We need 1,200 of these a year, four per lift module. The nut stands still on a base plate while a steel Tr25 × 5 right-hand screw turns in it at up to 100 rpm and climbs. The screw's crest has both edges broken 0.3 mm deep. The nut carries 2.5 kN downward, 5 kN at peak, in grease and indoor dust.

Heights are from the plate's top face.

- The plate is 3 mm thick with a 32 H7 hole that locates the nut. Nothing may pass its underside.
- Fasteners lie on a 50 mm circle. At 225° and 315°, M6 screws go down into the plate's thread. At 45° and 135°, M6 chassis bolts come up from below and must find their thread in the nut.
- A stop ring, 26 mm bore and 30 mm outside, lands on the nut's top at +28 with up to 5 kN.
- An end cap, 30 mm across, can meet its lower face at -3, with up to 20 kN if one screw stalls alone.
- A neighbouring foot leaves a 32.5 mm radius free round the axis.

A steel screw sliding under load wants a softer, greased partner, so the nut is phosphor bronze, turned and threaded from bar.

The thread runs through hub, flange and spigot, 31 mm in all. Less 1.5 mm of entry at each end, that is 5.6 turns. With 2.2 mm of flank contact the pressure is 2500 / (π × 22.2 × 2.2 × 5.6) = 2.9 MPa, twice that at peak, and about 23 MPa if one screw stalls with all 20 kN.

The spigot is 31.96 mm across and 3 mm long, so it ends flush with the plate. The flange is 62 mm across to take the 50 mm bolt circle, and 12 mm thick. That leaves 9 mm of M6 thread for the chassis bolts under a 3 mm counterbore. The two screws into the plate stay in for good, and sit in counterbores 7 mm deep.

The hub is 36 mm across, which clears the counterbores. Its top at 28 mm gives the stop ring a flat landing round a 26 mm mouth.

The part in CadQuery (millimetres):

```python
"""Flange nut. z = 0 is the face that lies on the plate."""

from math import cos, radians, sin, tan
import cadquery as cq

CLEARANCE = {3: 3.4, 4: 4.5, 5: 5.5, 6: 6.6, 8: 9}
EDGE = 0.5
PLATE_Z = 80  # height of the plate's top face in the lift module; here it only sets where the groove starts
PLATE_T = 3
SPIGOT_HOLE_D, SPIGOT_PLAY = 32, 0.04  # the plate's four holes are 32 H7, bored in one setting: the spigots put the nuts in line with their screws
SPIGOT_D = SPIGOT_HOLE_D - SPIGOT_PLAY
LEAD = 5
FLANK = 15
NUT_BORE = 20
NUT_ROOT_D = 25.5
GROOVE_TIP = 1.8  # width of the groove's floor in screw and nut; leaves 0.2 of axial play
THREAD_ENTRY = 1.5
NUT_MOUTH_D = 26
FLANGE_D, FLANGE_T, HUB_D, NUT_H = 62, 12, 36, 28
NUT_PCD, NUT_BOLT, NUT_CBORE_D, NUT_CBORE_DEPTH = 50, 6, 10.5, 7
BOLT_ANGLES, CHASSIS_ANGLES = (225, 315), (45, 135)
CHASSIS_CBORE_DEPTH = 3  # the far two holes are tapped under it, for the vehicle's M6 bolts from below
CAP_T = 5
NUT_PHASE = (CAP_T + LEAD / 2 - PLATE_Z) % LEAD  # height of the nut's groove on +x


def polar(r, angle):
    return r * cos(radians(angle)), r * sin(radians(angle))


def half_section(*points):
    """The section of a round piece, as (radius, height) points."""
    return cq.Workplane("XZ").polyline(points).close()


def thread_turn(floor_r, open_r):
    """One turn of the trapezoidal groove, from its floor to just past the crest; it starts on +x at z = 0."""
    narrow = GROOVE_TIP / 2
    wide = narrow + abs(open_r - floor_r) * tan(radians(FLANK))
    side = [(floor_r, narrow), (open_r, wide)]
    helix = cq.Wire.makeHelix(LEAD, LEAD, floor_r)
    return half_section(*[(r, -z) for r, z in side], *reversed(side)).sweep(
        cq.Workplane(obj=helix), isFrenet=True)


bore, mouth, spigot, flange, hub = NUT_BORE / 2, NUT_MOUTH_D / 2, SPIGOT_D / 2, FLANGE_D / 2, HUB_D / 2
nut = half_section(
    (mouth, -PLATE_T), (spigot - EDGE, -PLATE_T), (spigot, EDGE - PLATE_T), (spigot, 0),
    (flange - EDGE, 0), (flange, EDGE), (flange, FLANGE_T - EDGE / 2), (flange - EDGE / 2, FLANGE_T),
    (hub, FLANGE_T), (hub, NUT_H - EDGE), (hub - EDGE, NUT_H),
    (mouth, NUT_H), (bore, NUT_H - THREAD_ENTRY), (bore, THREAD_ENTRY - PLATE_T),
).revolve(360, (0, 0, 0), (0, 1, 0))

groove = thread_turn(NUT_ROOT_D / 2, bore - 0.3)
for turn in range(-2, int(NUT_H / LEAD) + 1):
    nut = nut.cut(groove.translate((0, 0, NUT_PHASE + turn * LEAD)))

for angles, d, depth in ((BOLT_ANGLES, CLEARANCE[NUT_BOLT], NUT_CBORE_DEPTH), (CHASSIS_ANGLES, NUT_BOLT, CHASSIS_CBORE_DEPTH)):
    nut = (
        nut.copyWorkplane(cq.Workplane("XY", origin=(0, 0, FLANGE_T)))
        .pushPoints([polar(NUT_PCD / 2, a) for a in angles])
        .cboreHole(d, NUT_CBORE_D, depth, FLANGE_T)
    )

result = nut
```
